At the front of a press-die slide unit, one stop both backs up the return spring and forms the last limit of the slide's forward travel. Take the base's front, centre line and underside as x, y and z = 0. The base has a front wall 11 mm thick and 32 mm high, with a 53 mm wide notch down to z = 12, its top edges chamfered by 6 mm, and a slot 9.5 mm wide and 90.5 mm long behind it, just as deep. Holes for M6 screws pass through the wall at y = ±34, z = 19. The spring's 11 mm rod pushes forwards with up to 2.7 kN at z = 38; its end lies 2 mm inside a 20 mm bore in the slide's keel. The keel's front face must stop at x = 20, and the slide's body passes over at z = 53. Yearly need: 500.

The spring pushes this stop forwards all the time that the slide is forward, so I don't want that force in the screws. The stop gets a 52 mm tongue in the notch and 80 mm wide ears, 9 mm thick, behind the front wall. The ears push on the wall, and two M6 screws from the front pull them against it. The screws are not quite free of the spring: the rod pushes 6 mm above the wall's top and tips the stop forwards about that edge. The screws sit 13 mm below the edge and hold it with 2.7 × 6 / 13 = 1.25 kN, about 0.6 kN each. That is little beside the 9 kN or so to which even an M6 screw of class 8.8 is tightened, but they must be tight.

Above the wall a head, 100 mm wide and 20 × 20 mm in section, meets the keel at x = 20. It ends at z = 52, 1 mm under the slide's body. A pad 10 mm across and 2 mm high reaches into the keel's bore to the rod.

It is milled from C45 and blackened. Round hollows of 4.5 mm radius under the head let an end mill finish the ears.

CAD program (OpenSCAD, mm):

```openscad
// Front stop. In the coordinates of the base.

$fn = 96;
eps = 0.01;

SIDES = [-1, 1];
edge = 1;
small_edge = 0.5;
base_l = 190;
base_w = 100;
base_h = 32;
base_chamfer = 2;
notch_w = 53;
notch_z = 12;
wall_t = 11;
front_screw_y = 34;
front_screw_z = 19;
gas_z = 38;
thrust_d = 10;
thrust_h = 2;
front_t = 20;
front_h = 20;
tongue_r = 4.5;
tongue_w = notch_w - 1;
tongue_z = notch_z + 0.5;
ear_w = 80;

top = base_h + front_h;

// Closes the half of an outline that is symmetric about its second axis.
function both_sides(half) =
    concat(half, [for (i = [len(half) - 1 : -1 : 0]) [-half[i][0], half[i][1]]]);

// Extrudes a (y, z) outline along x, from x to x + h.
module along_x(x, h) {
    translate([x, 0, 0]) rotate([90, 0, 90]) linear_extrude(h) children();
}

module base_outline(height) {
    linear_extrude(height) hull() {
        translate([0, -base_w / 2 + base_chamfer])
            square([base_l, base_w - 2 * base_chamfer]);
        translate([base_chamfer, -base_w / 2])
            square([base_l - 2 * base_chamfer, base_w]);
    }
}

// head with its edges chamfered, sloping inwards below the head
module front_outline() {
    polygon(both_sides([
        [base_w / 2 - (base_h + small_edge - tongue_z), tongue_z],
        [base_w / 2, base_h + small_edge],
        [base_w / 2, top - edge],
        [base_w / 2 - edge, top]
    ]));
}

// front_t deep, with the top and bottom edges chamfered at x = 0
module side_outline() {
    polygon([
        [0, tongue_z + small_edge],
        [small_edge, tongue_z],
        [front_t, tongue_z],
        [front_t, top],
        [small_edge, top],
        [0, top - small_edge]
    ]);
}

// space under the head, beside the tongue
module recess_outline(s, grow = 0) {
    offset(r = tongue_r + grow) offset(delta = -tongue_r)
        translate([s * (tongue_w + base_w) / 2, base_h - base_w / 2])
            square(base_w, center = true);
}

// straight, but widens over the last small_edge towards x = 0 to chamfer the edges there
module recess(s) {
    along_x(small_edge, front_t - small_edge + eps) recess_outline(s);
    hull() {
        along_x(-2 * eps, eps) recess_outline(s, small_edge + eps);
        along_x(small_edge, eps) recess_outline(s, -eps);
    }
}

module tee() {
    difference() {
        intersection() {
            along_x(0, front_t) front_outline();
            rotate([90, 0, 0]) linear_extrude(base_w + 2, center = true) side_outline();
            base_outline(top);
        }
        for (s = SIDES) recess(s);
    }
}

// ears with a relief under the head
module ears() {
    along_x(wall_t, front_t - wall_t) difference() {
        translate([-ear_w / 2, tongue_z]) square([ear_w, base_h - tongue_z + eps]);
        for (s = SIDES)
            translate([s * ear_w / 2, base_h - tongue_r]) circle(tongue_r);
    }
}

module thrust() {
    along_x(front_t - eps, thrust_h + eps)
        translate([0, gas_z]) circle(d = thrust_d);
}

module screws() {
    along_x(-eps, front_t + 2 * eps)
        for (s = SIDES)
            translate([s * front_screw_y, front_screw_z]) circle(d = 6);
}

difference() {
    union() {
        tee();
        ears();
        thrust();
    }
    screws();
}
```
